Holds the shallow pool from which an ultrasonic atomizer makes disinfectant mist, above electronics that must stay dry.

Datum: the generator's axis, z from the ledge that carries the basin.

- Opening in the ledge 254.8 × 156.8; rebate above it 271 × 173. A foam seal presses from above.
- Liquid at z = −43, overflow at −17; air must enter higher.
- Atomizer 72 × 108 × 26 at (0, 0), M12 stem, discs 34 under the liquid. Its splashing must not disturb float or overflow.
- Level switch, M8, at (64, −40).
- Two posts with 14 mm spigots, welded in, at (−82, 35) and (60, −3).
- Drain at (98, −42): above, a hand-turned standpipe, M14 × 1.5, with O-ring for a 15 mm bore; below, a pipe with a 15 mm socket, mouth at −125.
- Air duct from below at (78, 35): 41 mm bore, mouth at −107.
- 600 a year.

Every joint under the liquid could leak onto electronics, so bowl, baffles, air riser and drain spout are one injection moulding. Polyethylene resists the disinfectant and lets the posts be welded in.

- The floor lies at z = −101, which puts the discs at their depth. Walls are 2.4 mm and lean 6 mm inward on the way down, so the bowl leaves its mould.
- An 11 mm flange hangs on the ledge and carries the seal.
- Baffles at x = ±42 part the atomizer from float and overflow. Slits, 6 mm wide at the foot, keep the levels equal.
- The air riser is 40 mm across at the duct and ends at z = −8, 9 mm above the overflow. A roof on four legs sheds drops falling from above. It is 44 mm across and overhangs the riser by 3 mm all round; one of 32 mm would be narrower than the bore, 32.9 mm at its top, and drops from its rim could fall down the riser toward the electronics. Moulded in one with the riser, the wide roof would not leave a plain mould, so it is a separate polyethylene disc, 2 mm thick, hot-plate welded on the legs' ends at z = 4.
- The spout takes the standpipe's thread and O-ring on top. Its tail carries an O-ring groove for the waste pipe.

CAD program (build123d, mm):

```python
"""Basin. The origin lies on the generator's axis, 412 below the ledge that carries the basin. Two slit baffles part it into rooms for float, atomizer and overflow. About 16 m3 of air an hour come up the riser and leave under its roof."""

import math
from build123d import *

ADD = Mode.ADD
CUT = Mode.SUBTRACT
RIGHT = (1, 0, 0)
BACK = (0, 1, 0)
UP = (0, 0, 1)
DOWN = (0, 0, -1)
SIDES = (-1, 1)
TAP_DRILL = {3: 2.5, 4: 3.3, 5: 4.2, 6: 5, 10: 8.5, 14: 12.5, 16: 14.5, 30: 28.5}  # M14, M16 and M30 are fine threads, pitch 1.5
WALL = 2.4
DRAFT, RIB_T = 0.7, 1.4  # least draft of the mouldings, and a rib's thickness at its tip
TAPER = math.tan(math.radians(DRAFT))
FOAM_GAP = 5.6
TANK_Z = 420
WELD_PLAY = 0.2
BASIN_W, BASIN_D, BASIN_R, BASIN_T, BASIN_FLOOR, BASIN_DRAFT, BASIN_FLANGE = 248, 150, 30, 2.4, 311, 6, 11
BASIN_TOP, BASIN_FLOOR_T = TANK_Z - FOAM_GAP, 2
BASIN_SEAT = BASIN_TOP - BASIN_T
SILL_Z = 404
DUCT_AT, VALVE_AT, LEVEL_AT, DRAIN_AT, ATOMIZER_AT = (78, 35), (-82, 55), (64, -40), (98, -42), (0, 0)
RISER_D, RISER_BORE, RISER_Z, ROOF_D, ROOF_Z, ROOF_T = 40, 35.6, 295, 44, 416, 2  # the roof overhangs the riser by 3 all round
BAFFLE_X, BAFFLE_T, BAFFLE_TOP, BAFFLE_SLIT = 42, 1.6, 400, 6
VALVE_ARM = 20
PIVOT_AT = (VALVE_AT[0], VALVE_AT[1] - VALVE_ARM)
BREATHER_AT = (60, -3)


def boss(at, way, d, length, mode=ADD, place=Location()):
    add(Solid.make_cylinder(d / 2, length, Plane(origin=at, z_dir=way)).moved(place), mode=mode)


def bore(at, way, d, depth, place=Location()):
    boss(at, way, d, depth, CUT, place)


def cone(at, way, d, length, draft=DRAFT):
    """A moulded pin: d across where it starts, and narrower from there on; a negative draft widens it."""
    return Solid.make_cone(d / 2, d / 2 - length * math.tan(math.radians(draft)), length, Plane(origin=at, z_dir=way))


def rib(corners, across, way, tip=RIB_T):
    """A moulded rib about the corners of its middle plane; it thins along way."""
    corners, across, way = [Vector(c) for c in corners], Vector(across), Vector(way)
    end = max(c.dot(way) for c in corners)
    return Solid.make_loft([Wire.make_polygon([c + across * s * (tip / 2 + TAPER * (end - c.dot(way))) for c in corners]) for s in SIDES], True)


def outline(corners):
    """A face in the XY plane from its corners (x, y) or (x, y, radius)."""
    radii = [c[2] if len(c) > 2 else 0 for c in corners]
    face = Face(Wire.make_polygon([c[:2] for c in corners]))
    for corner, radius in zip(corners, radii):
        if radius:
            face = face.fillet_2d(radius, [face.vertices().sort_by_distance((*corner[:2], 0))[0]])
    return face if face.normal_at().Z > 0 else -face


def oblong(width, height, radius, at=(0, 0)):
    return outline([(at[0] + s * width / 2, at[1] + t * height / 2, radius) for s, t in ((1, -1), (1, 1), (-1, 1), (-1, -1))])


def facing(face, y):
    """An outline drawn as (x, z), stood up across the product at y."""
    return face.moved(Location(Plane.XZ.offset(-y)))


def level(face, z):
    return face.moved(Pos(0, 0, z))


def turned(profile, mode=ADD):
    """A revolve about Z of the corners (diameter, z)."""
    revolve(facing(outline([(d / 2, z) for d, z in profile]), 0), Axis.Z, mode=mode)


def skin(faces, ruled=False):
    return Solid.make_loft([f.outer_wire() for f in faces], ruled)


def basin_outline(grow):
    return oblong(BASIN_W + 2 * grow, BASIN_D + 2 * grow, BASIN_R + grow)


def basin_bowl(grow=0):
    """The basin's inside, from its flange down."""
    bowl = skin([level(basin_outline(grow - BASIN_DRAFT), BASIN_FLOOR - grow), level(basin_outline(grow), BASIN_TOP)], True)
    return bowl.fillet(8 + grow, bowl.edges().group_by(Axis.Z)[0])


SPOUT_BORE = 9
SPOUT_SOCKET = 15
POST_PILOT = 14
PLUG_THREAD = 14
SOCKET_Z = -7
SPOUT_THREAD_Z = -14
SPOUT_CORE_Z = -17
PLUG_D, PLUG_GROOVE, PLUG_ROOT, SPOUT_RING_Z = SPOUT_SOCKET - 0.2, 2, 12.5, -29  # cord 1.5, squeezed by 17 %
SPOUT_AT = Pos(*DRAIN_AT, BASIN_FLOOR - BASIN_FLOOR_T)
SPOUT = [(12, -37), (PLUG_D, -33), (PLUG_D, -20), (19.4, -20), (20, BASIN_FLOOR_T)]
SPOUT_INSIDE = [(SPOUT_SOCKET + 1.2, BASIN_FLOOR_T), (SPOUT_SOCKET, BASIN_FLOOR_T - 1.5), (SPOUT_SOCKET, SOCKET_Z), (PLUG_THREAD, SOCKET_Z), (PLUG_THREAD, SPOUT_THREAD_Z),
                (TAP_DRILL[PLUG_THREAD], SPOUT_THREAD_Z), (TAP_DRILL[PLUG_THREAD], SPOUT_CORE_Z), (SPOUT_BORE + 0.3, SPOUT_CORE_Z - 1), (SPOUT_BORE - 0.2, SPOUT[0][1])]
BASIN_HOLES = [*((at, POST_PILOT + WELD_PLAY) for at in (PIVOT_AT, BREATHER_AT)), (DRAIN_AT, SPOUT_SOCKET + 2), (LEVEL_AT, 8.5), (ATOMIZER_AT, 12.5)]


def plug_groove(z):
    low, high = z - PLUG_GROOVE / 2, z + PLUG_GROOVE / 2
    turned([(PLUG_ROOT, low), (SPOUT_SOCKET, low), (SPOUT_SOCKET, high), (PLUG_ROOT, high)], CUT)


def drain_spout():
    """The standpipe screws into it, and its tail seals in the waste pipe."""
    with BuildPart() as spout:
        turned([*SPOUT, *SPOUT_INSIDE])
        plug_groove(SPOUT_RING_Z)
    return spout.part.moved(SPOUT_AT)


def riser_bore(grow=0):
    return cone((*DUCT_AT, RISER_Z), UP, RISER_BORE + grow, SILL_Z - RISER_Z)


under, slit = BASIN_FLOOR - BASIN_FLOOR_T, BAFFLE_SLIT / 2
with BuildPart() as basin:
    extrude(level(basin_outline(BASIN_FLANGE), BASIN_SEAT), BASIN_T)
    add(basin_bowl(BASIN_T))
    add(basin_bowl(), mode=CUT)
    split(bisect_by=Plane.XY.offset(under))
    baffle = [(slit, under), (BASIN_D, under), (BASIN_D, BAFFLE_TOP), (slit + 1.2, BAFFLE_TOP)]
    add([rib([(s * BAFFLE_X, t * y, z) for y, z in baffle], RIGHT, UP, BAFFLE_T) & basin_bowl(1) for s in SIDES for t in SIDES])
    add([cone((*DUCT_AT, under), UP, RISER_D, SILL_Z - under), cone((*DUCT_AT, under), DOWN, RISER_D, under - RISER_Z)])
    add(riser_bore(), mode=CUT)
    leg = rib([(x, 0, z) for x, z in ((16.6, SILL_Z), (18.7, SILL_Z), (18.4, ROOF_Z), (12, ROOF_Z))], BACK, UP, WALL)
    with Locations(DUCT_AT), PolarLocations(0, 4, 45):
        add(leg)
    boss((*DUCT_AT, ROOF_Z), UP, ROOF_D, ROOF_T)  # the roof, a separate disc welded on the legs
    for at, d in BASIN_HOLES:
        bore((*at, BASIN_FLOOR), DOWN, d, BASIN_T)
    add(drain_spout())

result = basin.part
```
